This half of a car-charging plug's handle carries the insides; the other half closes it. Places (x, y) in mm lie on the parting plane, from the nose's axis at the front of its flange: x negative toward the cable, y toward the latch.

- Nose: flange's back at x -3.5, 60 x 52 about y 4; neck 38 square; collar behind x -7.6.
- Latch: pin 3 x 20 at (-32, 29); arm 9.6 wide; button 15 wide, x -107 to -68; swing 5 degrees.
- Spring: 9 across, seated at (-92, 17).
- Switch board: screws at (-43.5, 19) and (-70.5, 15.5), face 4.3 off the plane.
- Cable: 16.5 across, leaves at (-207, -31.5), 24 degrees downward; grommet neck 20.5; clamp 66 along and 1 below the cable's line, screws 22 apart.
- Other half: lip 1 x 1.5; 2.9 screws.

150 N runs from clamp to pin. Rain, -30 to 50 °C; 30,000 yearly.

Everything is laid into this half, so all its seats must open toward the parting plane, which is also how a mould opens. I mould it in flame-retardant polycarbonate with a 2.8 mm wall.

A bulkhead fits between the nose's flange and collar and holds the nose lengthwise. The pin's boss takes one end of the pin in a 3.1 mm hole. A rib stops the latch at 5 degrees. The spring's seat reaches 4.5 mm across the parting, so that this half holds the whole spring while the handle is still open.

Six bosses, 6.5 mm across, take the closing screws; further ones carry clamp and board. A rebate 1.7 mm deep receives the other half's 1.5 mm lip and closes the seam against a straight path for water.

Rain can still enter round the button, so two notches in the underside, 4 mm long, drain it. Six low finger ribs, 11 mm apart, help a wet hand.

CAD program (FreeCAD, mm):

```python
"""Front handle shell."""

import math

import FreeCAD as App
import Part
from FreeCAD import Vector

DRAFT = 1.5
PLAY = 0.3
SMALL_PILOT = 2.5
CABLE_D = 16.5
GRIP_R = CABLE_D / 2 - 0.75
PCB = 1.6
GRIP_END, GRIP_ANGLE = (-207, -31.5), 24
SHELL, FLANGE_T = 2.8, 3.5
HANDLE = [(*GRIP_END, GRIP_ANGLE, 21, 20, 0.6), (-193, -25, 24, 18.5, 18, 0.65), (-179, -19.5, 24, 16.5, 16.5, 0.7),
          (-164.5, -13.5, 24, 17, 17, 0.75), (-150.5, -7.5, 24, 18, 17.5, 0.75), (-136.5, -1, 23, 18.5, 17.5, 0.75),
          (-122.5, 5, 20, 19, 18, 0.75), (-108, 10, 14, 20.5, 18.5, 0.75), (-93, 11.5, 7, 21.5, 20.5, 0.8),
          (-78, 9.5, 2, 24, 23, 0.85), (-63.5, 6.5, 0, 27, 25, 0.9), (-48.5, 5, 0, 29, 26, 0.9),
          (-33.5, 4.5, 0, 29.5, 26, 0.9), (-18.5, 4.2, 0, 29.8, 26, 0.9), (-FLANGE_T, 4, 0, 30, 26, 0.9)]
HOOD, HOOD_W, HOOD_R, COLLAR = [(-124, 16), (-103.5, 37), (-55, 43), (11, 41.5)], 25, 7, (43.5, 8)
FINGER_PANEL, PALM_PANEL = [(21, -26), (29, 5.5), (102, -1), (99, -26)], [(27, 24), (29, 10.5), (103, 5.5), (105, 24)]
GRIP_RIBS, RIB_PITCH, FINGER_RIB, PALM_NOTCH = 6, 11, [(33, -26), (37, 3)], [(42, 30), (41, 12)]
BARREL_CREASES = [([(-95, -16), (-95, 28.5), (-7, 28.5), (-7, -6)], [34, 4]), ([(-89, -16), (-88, 17), (-61, -4)], [6])]
SHELL_SCREWS = [(-203, -14.5), (-192, -40), (-123, 17), (-109, -3), (-40, -19.5), (-22, 19)]
DRAINS = [(-18, -25), (-181, -38)]  # rain that enters at the button leaves underneath
LAP_RUNS = [(-196, -20), (-177, -25), (-177, -50), (-23, -50), (-23, 36), (7, 36), (7, 50), (-64, 50), (-64, 10), (-112, 10), (-112, 50), (-196, 50)]
LAP_LAND, LAP_H = 1.6, 1.5  # the rear shell's lip laps into the front shell's rebate
CLAMP_AT = (66, -1)
CLAMP_PITCH = 22
GROMMET_NECK = 20.5
PIVOT, PIN_D, PIN_L, LATCH_SWING = (-32, 29), 3, 20, 5
LATCH_LOW = 28
LATCH_TOP = 34
LATCH_W = 9.6
BUTTON_X = (-107, -68)
BUTTON_W = 15
SPRING_X = -92
SPRING_SEAT = 17
SPRING_D = 9
SWITCH_X = -57
SWITCH_SIZE = (13, 7, 5.4)
PROX_Y = 15.5
PROX_HOLES = [(-13.5, 3.5), (13.5, 0)]
PROX_Z = SWITCH_SIZE[2] / 2 + PCB
SPIGOT = 38
SPIGOT_R = 13
SPIGOT_L = 7
BULKHEAD_T, NOSE_COLLAR_T = 2.6, 2.9  # the shells' bulkhead lies between the nose's flange and collar
RETAINER_Z = -FLANGE_T - SPIGOT_L
GRIP = App.Placement(Vector(*GRIP_END, 0), App.Rotation(Vector(0, 0, 1), GRIP_ANGLE))
GRIP_DIR = GRIP.Rotation.multVec(Vector(1, 0, 0))


def pos(x, y):
    return App.Placement(Vector(x, y, 0), App.Rotation())


def placed(place, points):
    """Points (x, y) of a placement's XY plane as vectors."""
    return [place.multVec(Vector(x, y, 0)) for x, y in points]


def shrunk(corners, by):
    """The corners of an anticlockwise polygon after its sides move inward."""
    moved = []
    for a, b, c in zip(corners[-1:] + corners[:-1], corners, corners[1:] + corners[:1]):
        u = Vector(0, 0, 1).cross(b - a).normalize()
        v = Vector(0, 0, 1).cross(c - b).normalize()
        moved.append(b + (u + v) * (by / (1 + u.dot(v))))
    return moved


def rounded(corners, radii, closed=False):
    """A wire of lines with an arc at each corner that has a radius."""
    turns, edges = [], []
    for a, b, c, r in zip(corners[-1:] + corners[:-1], corners, corners[1:] + corners[:1], radii):
        u, v = (a - b).normalize(), (c - b).normalize()
        half = u.getAngle(v) / 2
        reach = r / math.tan(half)
        turns.append((b + u * reach, b + (u + v).normalize() * (r / math.sin(half) - r), b + v * reach))
    for k, (start, middle, end) in enumerate(turns):
        if radii[k]:
            edges.append(Part.Arc(start, middle, end).toShape())
        if closed or k < len(turns) - 1:
            edges.append(Part.makeLine(end, turns[(k + 1) % len(turns)][0]))
    return Part.Wire(edges)


def tapered(corners, start, end, taper):
    """A prism on an anticlockwise polygon that narrows from one height to the other."""
    far = shrunk(corners, abs(end - start) * math.tan(math.radians(taper)))
    wires = [Part.makePolygon([p + Vector(0, 0, z) for p in ring + ring[:1]]) for ring, z in ((corners, start), (far, end))]
    return Part.makeLoft(wires, True, True)


def rectangle(place, wide, long):
    x, y = wide / 2, long / 2
    return placed(place, [(-x, -y), (x, -y), (x, y), (-x, y)])


def posts(places, d, tip, root, draft=1.0):
    """Bosses or holes along z, d across at the tip and widening toward the root."""
    length, way = abs(root - tip), Vector(0, 0, root - tip)
    wide = d / 2 + length * math.tan(math.radians(draft))
    return [Part.makeCone(d / 2, wide, length, Vector(x, y, tip), way) for x, y in places]


def pilots(places, d, mouth, floor):
    """Drafted holes for thread-forming screws, d across at the mouth."""
    return posts(places, d - 2 * abs(floor - mouth) * math.tan(math.radians(0.6)), floor, mouth, 0.6)


def arch(high, wide, full, below=0):
    """Poles of half a handle section in the YZ plane, from below the parting, which it crosses with draft."""
    side = [(high, -below), (high - wide / 50, full * wide), (full * high, wide * (1.6 - full / 2) + below / 10)]
    return [Vector(0, y, z) for y, z in side] + [Vector(0, -y, z) for y, z in side[::-1]]


def half_body(inset=0):
    """The smooth grip and barrel on the +z side."""
    sections = []
    for x, y, lean, high, wide, full in HANDLE:
        place = App.Placement(Vector(x, y, 0), App.Rotation(Vector(0, 0, 1), lean))
        poles = [place.multVec(p) for p in arch(high - inset, wide - inset, full, 1 + inset / 4)]
        curve = Part.BezierCurve()
        curve.setPoles(poles)
        sections.append(Part.Wire([curve.toShape(), Part.makeLine(poles[-1], poles[0])]))
    return Part.makeLoft(sections, True, False, False, 8)


def half_hood(inset=0):
    """The ridge over the latch on the +z side."""
    ridge = [(x + inset / 2, y - inset) for x, y in HOOD]
    corners = [Vector(x, y, 0) for x, y in [(ridge[-1][0], ridge[0][1])] + ridge[::-1]]
    top = HOOD_W / 2 - inset
    sides = []
    for z in (-0.5 - inset / 4, top):
        lean = z * math.tan(math.radians(DRAFT + 1))
        level = [p + Vector(0, 0, z) for p in shrunk(corners, lean)]
        sides.append(rounded(level, [0, 0, 250 - inset - lean, 12 - inset - lean, 0], True))
    hood = Part.makeLoft(sides, True, True)
    crest = [e for e in hood.Edges if e.CenterOfMass.z > top - 0.01
             and e.CenterOfMass.y > ridge[0][1] + 2 and e.CenterOfMass.x < ridge[-1][0] - 2]
    return hood.makeFillet(HOOD_R - inset, crest)


def bead(skin, line, section, high):
    """A rib, or a groove if high is negative, that follows a line over the handle and fades out at a free end."""
    track = skin.makeParallelProjection(line, Vector(0, 0, 1)).Wires[0]
    steps, fine, rings = max(round(track.Length / 3.5), 10), 50, []
    points = track.discretize(Number=steps * fine + 1)
    for k in range(steps + 1):
        at, end = min(k * fine, len(points) - 1), min(k, steps - k) * track.Length / steps
        p = points[at]
        along = (points[min(at + 1, len(points) - 1)] - points[max(at - 1, 0)]).normalize()
        free = points[0 if k <= steps / 2 else -1].z > 0
        sunk = -section.BoundBox.XMin - abs(high) + (abs(high) + 0.3) * max(1 - end / 5, 0) ** 2 * free
        inward = skin.normalAt(*skin.Surface.parameter(p)) * -math.copysign(1, high)
        turn = App.Rotation(inward, along.cross(inward), along, "ZXY")
        rings.append(section.transformed(App.Placement(p + inward * sunk, turn).toMatrix()))
    return Part.makeLoft(rings, True, False, False, 8)


def handle_skin():
    """The outside of the handle on the +z side: finger ribs, palm notches, creases, hood and end collar."""
    body = half_body()
    skin = max(body.Faces, key=lambda face: face.Area)
    vee = Part.makePolygon([Vector(-1.5, 0, 0), Vector(0, -1.8, 0), Vector(0, 1.8, 0), Vector(-1.5, 0, 0)])
    creases = [bead(skin, rounded(placed(GRIP, p), [0, 5, 5, 0]), vee, -0.7) for p in (FINGER_PANEL, PALM_PANEL)]
    creases += [bead(skin, rounded(placed(pos(0, 0), p), [0, *r, 0]), vee, -0.7) for p, r in BARREL_CREASES]
    ribs, notches = [], []
    for k in range(GRIP_RIBS):
        place = GRIP * pos(k * RIB_PITCH, -k)
        ribs.append(bead(skin, Part.makePolygon(placed(place, FINGER_RIB)), Part.Wire([Part.makeCircle(4.5)]), 0.9))
        notches.append(bead(skin, Part.makePolygon(placed(place, PALM_NOTCH)), Part.Wire([Part.makeCircle(4)]), -0.8))
    profile = placed(GRIP, [(0, 0), (COLLAR[1] + 7, 0), (COLLAR[1] + 7, COLLAR[0] / 2 - 5), (COLLAR[1], COLLAR[0] / 2), (0, COLLAR[0] / 2), (0, 0)])
    collar = Part.Face(Part.makePolygon(profile)).revolve(GRIP.Base, GRIP_DIR, 180)
    outside = body.fuse(ribs).cut(creases + notches).fuse(half_hood()).fuse(collar)
    outside = outside.common(Part.makeBox(300, 160, 60, Vector(-250, -80, 0)))
    end = GRIP * pos(0.05, 0) * App.Placement(Vector(0, 0, 0), App.Rotation(Vector(0, 1, 0), 90.6))
    return outside.common(Part.makeBox(200, 240, 300, Vector(-100, -120, 0)).transformed(end.toMatrix()))


def shell_windows():
    """The button's opening and the drains."""
    left, right, low = BUTTON_X[0] - 1.8, BUTTON_X[1] + 1, LATCH_LOW - 4
    button = placed(pos(0, 0), [(left, low), (right, low), (right, low + 22), (left, low + 22)])
    return [tapered(button, 0, BUTTON_W / 2 + 0.5, 3)] + [tapered(rectangle(pos(x, y), 4, 9), 0, 1, 5) for x, y in DRAINS]


def lap(outer, inner):
    """The strip of the parting face between two insets of the skin, clear of the openings."""
    corners = shrunk(placed(pos(0, 0), LAP_RUNS), 0.1)
    runs = Part.Face(Part.makePolygon(corners + corners[:1]))
    wall = runs.common(half_body(outer)).fuse(runs.common(half_hood(outer)))
    return wall.cut([half_body(inner), half_hood(inner)])


stop = LATCH_LOW - (PIVOT[0] - SPRING_X - 5) * math.tan(math.radians(LATCH_SWING))
clamp = [(p.x, p.y) for p in placed(GRIP * pos(*CLAMP_AT), [(0, s * CLAMP_PITCH / 2) for s in (-1, 1)])]
board = [(SWITCH_X - x, PROX_Y + y) for x, y in PROX_HOLES]
ribs = [(GRIP, 2 * SHELL, 50, 0), (pos(RETAINER_Z + NOSE_COLLAR_T + PLAY + BULKHEAD_T / 2, 0), BULKHEAD_T, 2 * LATCH_LOW - 2, 0),
        (pos(SPRING_X, SPRING_SEAT - 1), 14, 2, 0), (pos(SPRING_X - 6, SPRING_SEAT + 1), 2, 5, 0), (pos(SPRING_X + 6, stop - 3.5), 2, 7, 0),
        (pos(SPRING_X, SPRING_SEAT + 1), 2, 5, SPRING_D / 2 + PLAY),  # end wall, bulkhead, spring seat and stop
        (GRIP * pos(*CLAMP_AT), 2.4, 50, 1)]

hollow = half_body(SHELL)
room = hollow.fuse(half_hood(SHELL))
for place, thick, long, z in ribs:
    room = room.cut(tapered(rectangle(place, thick + 0.5, long + 0.5), 28, z, 0.6))
room = room.cut(posts(SHELL_SCREWS, 6.5, 0, 28, 0.6) + posts([PIVOT], 7, LATCH_W / 2 + PLAY, 28))
room = room.cut(posts(clamp, 6.6, 0, 28, 0.6) + posts(board, 6, PROX_Z, 28, 0.6))

shell = handle_skin().cut(room)
tilt = App.Rotation(Vector(1, 0, 0), -0.6) * App.Rotation(Vector(0, 1, 0), -0.6)
front = App.Placement(Vector(-FLANGE_T - 0.1, LATCH_TOP + PLAY, 0), tilt)
shell = shell.cut(Part.makeBox(20, 70, 60, Vector(0, -70, -30)).transformed(front.toMatrix()))
shell = shell.cut(shell_windows())
width = SPIGOT + 0.4
spigot = Part.makeBox(SPIGOT_L, width, width, Vector(RETAINER_Z, -width / 2, -width / 2))
spigot = spigot.makeFillet(SPIGOT_R, [e for e in spigot.Edges if abs(e.Length - SPIGOT_L) < 0.01])
shell = shell.cut(spigot)
neck = 2 * SHELL + 1
shell = shell.cut(Part.makeCylinder(GROMMET_NECK / 2, neck, GRIP.multVec(Vector(-neck / 2, 0, 0)), GRIP_DIR))
shell = shell.cut(Part.makeCylinder(GRIP_R, 8, GRIP.multVec(Vector(CLAMP_AT[0] - 4, CLAMP_AT[1], 0)), GRIP_DIR))
shell = shell.cut(Part.makeCylinder((PIN_D + 0.1) / 2, PIN_L / 2 + PLAY, Vector(*PIVOT, 0)))

holes = []
for x, y in SHELL_SCREWS + clamp + board:
    inside = Part.makeLine(Vector(x, y, 0), Vector(x, y, 50)).common(hollow)
    holes += pilots([(x, y)], SMALL_PILOT, 0, max(v.Z for v in inside.Vertexes))
shell = shell.cut(holes)
strip = lap(LAP_LAND, SHELL + 0.15)
shell = shell.cut([face.extrude(Vector(0, 0, LAP_H + 0.2)) for face in strip.Faces])

# The spring's seat reaches across the parting, so that this shell holds it alone
seat = placed(pos(SPRING_X - 6.8, SPRING_SEAT - 1.9), [(0, 0), (11.3, 0), (11.3, 1.8), (1.7, 1.8), (1.7, 5), (0, 5)])
shell = shell.fuse(tapered(seat, 0, -SPRING_D / 2, 2)).removeSplitter()

result = shell
Part.show(result)
```
